- Carries one plug-in unit, a power supply or a controller, in the rear of a rack tape library, and steers it onto a blind connector.
- Spans two upright 1 mm steel sheets whose facing sides are 131 mm apart. Each has two 3.1 mm holes, 90 mm apart along the depth and 7.5 mm below the unit's underside.
- The unit is 76 mm wide, 230 mm long and weighs up to 1 kg. Its centre line runs 71 mm from the inner sheet. It slides in lengthwise from behind.
- The connector's funnel accepts 1.5 mm of sideways error.
- A second unit of the same width may stand directly below, its top 1.4 mm under this unit's underside.
- Dry indoor air.
- 12,000 a year.

Only 1.4 mm separates the two units, so nothing can stiffen the shelf from below over their width. I use 1 mm galvanised steel, which leaves 0.4 mm. Flanges of 13 mm, folded down at both sides, lie against the sheets and take the rivets. They run along the sheets, so they hardly stiffen the 131 mm between them; there the sheet's own 1 mm must do. On free ends, with the whole 10 N in the middle, it sags 10 × 131³/(48 × 210,000 × 15.8) = 0.14 mm, and the slots beside the lips add about 0.1 mm. That stays within the 0.4 mm.

Two lips raised from the sheet guide the unit. They stand 76.6 mm apart, so it has 0.3 mm of play each side, well inside the funnel's 1.5 mm. They are 5.5 mm high and 176 mm long on a 190 mm shelf.

Raising them opens a slot beside each lip, which leaves a 7 mm web at each end. The inner sheet carries 10 × 60/131 = 4.6 N. Over 32 mm that bends the two webs with 147 N mm, or 63 MPa, which is low for this steel.

The shelf is punched on a turret and folded on a brake. A row of hits with a guide tool raises the lips, so it needs no die of its own.

The part in CadQuery (millimetres):

```python
"""Shelf.

x is measured from the rack's centre line, which lies 90 mm from the inner sheet's facing side.
y = 0 is midway between the rivets, and z = 0 is the unit's underside.
"""

import cadquery as cq

SIDE = 222
T = 1
INNER = SIDE - T
BAY_X = 89
UNIT_X = 161
UNIT_W = 76

SHELF_LIPS = (176, UNIT_W + 0.6, 5.5)  # long, apart, high

left, right, (long, gap, high) = BAY_X + T, INNER, SHELF_LIPS
width, middle = right - left, (left + right) / 2

# The bent sheet: a top with a flange down each side
shelf = (
    cq.Workplane("XY", origin=(middle, 0, -13))
    .box(width, 190, 13, centered=(True, True, False))
    .edges("|Y and >Z")
    .fillet(2 * T)
)
inside = (
    cq.Workplane("XY", origin=(middle, 0, -13))
    .box(width - 2 * T, 190, 13 - T, centered=(True, True, False))
    .edges("|Y and >Z")
    .fillet(T)
)
shelf = shelf.cut(inside)

# Tabs turned up on the sheet's face, each out of an opening on its outer side
opening = high + T / 2
openings = (
    cq.Workplane("XY", origin=(UNIT_X, 0, -T / 2))
    .rarray(gap + T + opening, 1, 2, 1)
    .box(opening, long, T)
)
lips = (
    cq.Workplane("XY", origin=(UNIT_X, 0, -T))
    .rarray(gap + T, 1, 2, 1)
    .box(T, long, high + T, centered=(True, True, False))
)
shelf = shelf.cut(openings).union(lips)

# Rivet holes through both flanges
holes = (
    cq.Workplane("YZ", origin=(BAY_X, 0, -7.5))
    .pushPoints([(-45, 0), (45, 0)])
    .circle(3.1 / 2)
    .extrude(SIDE - BAY_X)
)
result = shelf.cut(holes)
```
